- Design the holder for a toy car's infrared obstacle sensor. It stands on the main board and also keeps the sensor's light from straying downward.
- Datum: top of the main board, midway between two screw holes 24 mm apart; x across, y ahead, z up.
- Screws: 1.7 mm, heads 3.2 mm across, driven from above through this part and the board.
- Sensor board: upright, 18 wide, 13 high, 1.0 thick; back face at y −0.1, lower edge at z 1.2. It slides in from above.
- A soft hood on its front starts at z 4.9 near the board's sides, and pushes the board gently rearward.
- A connector stands behind y −4.4, and the charging socket behind y −2.9, from 11.9 mm left of the middle outward.
- Room ahead ends on a radius of 20.6 about y −11.5.
- Indoors; 200,000 a year.

The sensor must look ahead and nowhere else, so I choose black ABS and join holder and screen in one moulding. The black must be carbon black, because many black dyes let infrared through.

The foot is a plate 1.2 mm thick, which sets the sensor board at its height. It runs forward under the eyes to a radius of 20.3 mm and stops 2.2 mm short of the connector and 0.7 mm short of the charging socket. The two screws that hold the main board clamp it as well, so it needs none of its own.

Two posts rise 8.4 mm from the plate and hold the board's edges in slots 1.1 mm wide, a sliding fit for a 1.0 mm board. Their rear jaws run to full height, because the hood pushes that way. The front lips end at z 4.2, 0.7 mm under the hood. Posts and slots are drafted, so the part leaves a plain two-plate mould.

The part in CadQuery (millimetres):

```python
"""Baffle. Carries the sensor board in two slots, and screens the eyes from below.

Drawn in the car's frame: x to its left, y rearward, z up. The brief's datum lies at (0, -40.1, 20.4), and its x and y both run the other way.
"""

import math

import cadquery as cq

DRAFT = 0.7
FAR = 60  # length of a cut through everything
CLEAR_D = 1.9
BOSS_D = 3.8
NOSE_Y = -28.6
BOARD_T = 1
BOARD_Z = 19.4
BOARD_R = 20.3
BOARD_TOP = BOARD_Z + BOARD_T
BOARD_SCREWS = [(12, -40.1), (-12, -40.1)]
SENSOR_Y = -40
SENSOR_W = 18
BAFFLE_T, BAFFLE_BACK, LIP_TOP, POST_TOP = 1.2, -37.9, 24.6, 30
SENSOR_Z = BOARD_TOP + BAFFLE_T


def rib(at, size, z0, z1):
    """A rib of that size at z0, that thickens toward z1."""
    growth = 2 * abs(z1 - z0) * math.tan(math.radians(DRAFT))
    return (
        cq.Workplane("XY", origin=(*at, z0))
        .rect(*size)
        .workplane(offset=z1 - z0)
        .rect(size[0] + growth, size[1] + growth)
        .loft(ruled=True)
    )


def slab(x, y, z):
    return cq.Workplane("XY", origin=(x[0], y[0], z[0])).box(
        x[1] - x[0], y[1] - y[0], z[1] - z[0], centered=False
    )


face = SENSOR_Y - BOARD_T
half_width = BOARD_SCREWS[0][0] + BOSS_D / 2

baffle = (
    cq.Workplane("XY", origin=(0, NOSE_Y, BOARD_TOP))
    .circle(BOARD_R)
    .extrude(BAFFLE_T)
    .intersect(slab((-half_width, half_width), (BAFFLE_BACK - FAR, BAFFLE_BACK), (BOARD_TOP, SENSOR_Z)))
    .edges("|Z")
    .edges("<Y")
    .fillet(4)
    .faces(">Z")
    .workplane(origin=(0, 0, 0))
    .pushPoints(BOARD_SCREWS)
    .hole(CLEAR_D)
)
for s in (1, -1):
    baffle = baffle.union(rib((s * (SENSOR_W / 2 + 0.2), face + BOARD_T / 2), (2, 3.3), POST_TOP, SENSOR_Z))
baffle = baffle.cut(rib((0, face + BOARD_T / 2), (SENSOR_W + 0.1, BOARD_T + 0.1), SENSOR_Z, POST_TOP))
# The slots' front lips end under the hood
baffle = baffle.cut(slab((-FAR, FAR), (-FAR, face), (LIP_TOP, FAR)))

result = baffle
```
